Needed: the plate that closes the top of a hanging square tube and joins it to the swivel spindle above.

- Tube: 130 mm square, 8 mm wall, outer corners 10 mm radius. The weld to it must go through the whole wall.
- Spindle foot: 104 mm diameter, 25 mm high, bevelled 7 mm at top and bottom for a weld from each side, on the tube's axis, flush with the plate's top.
- Bending through the joint: 3.6 kN m.
- A friction clamp in two halves lies on the top face. Each half has a peg, 7 mm across and 5 mm long, 76 mm from the axis, on one diagonal of the square. The pegs pass 85 N m into the plate.
- The halves slide in from outside along that diagonal, and creep up to 3 mm inward as they wear.
- Hot, dusty foundry air. 60 a year.

The spindle's foot sets the thickness: 25 mm puts both of its weld grooves level with the plate's faces. S355 welds well to tube and spindle, and a laser cuts the 130 mm square with its 104.4 mm hole; two slots and a bevel are milled afterwards.

The plate lies on the tube's end, not inside it, so the weld can take the full 8 mm wall. A 7 mm bevel round its lower edge leaves 1 mm of land on the wall to set the plate down on, and opens the rest to the weld.

Each peg runs in a slot 7.1 mm wide and 6 mm deep, which starts at the corner of the square. Being open there, it lets a clamp half slide in with its peg already fitted. It reaches in to a peg position of 73 mm, which gives the 3 mm for wear. Two pegs share 85 N m as 560 N each.

The part in OpenSCAD (millimetres):

```openscad
// Drop cap.

$fn = 180;

WELD_GAP = 0.2;
SLIP = 0.1;
PEG_R = 76;
PEG_TRAVEL = 3;
SPINDLE_FOOT_D = 104;
DROP_W = 130;
DROP_R = 10;
DROP_CAP_T = 25;
DROP_BEVEL = 7;
DOG_D = 7;
DOG_L = 5;
eps = 0.01;

PEG_SLOT = [DOG_D + SLIP, DOG_L + 1];

// Takes the peg of a clamp half, which it lets follow the wear toward the axis
module peg_slot(ends, top) {
    translate([0, 0, top - PEG_SLOT[1]])
        linear_extrude(PEG_SLOT[1] + eps)
            hull()
                for (x = ends)
                    translate([x, 0]) circle(d = PEG_SLOT[0]);
}

// Rounded square, bevelled around its underside
module blank() {
    c = DROP_W / 2 - DROP_R;
    hull()
        for (x = [-c, c], y = [-c, c])
            translate([x, y, 0]) {
                cylinder(r1 = DROP_R - DROP_BEVEL, r2 = DROP_R, h = DROP_BEVEL);
                translate([0, 0, DROP_BEVEL])
                    cylinder(r = DROP_R, h = DROP_CAP_T - DROP_BEVEL);
            }
}

difference() {
    blank();
    translate([0, 0, -eps])
        cylinder(r = SPINDLE_FOOT_D / 2 + WELD_GAP, h = DROP_CAP_T + 2 * eps);
    for (a = [-45, 135])
        rotate([0, 0, a])
            peg_slot([PEG_R - PEG_TRAVEL, DROP_W / sqrt(2)], DROP_CAP_T);
}
```
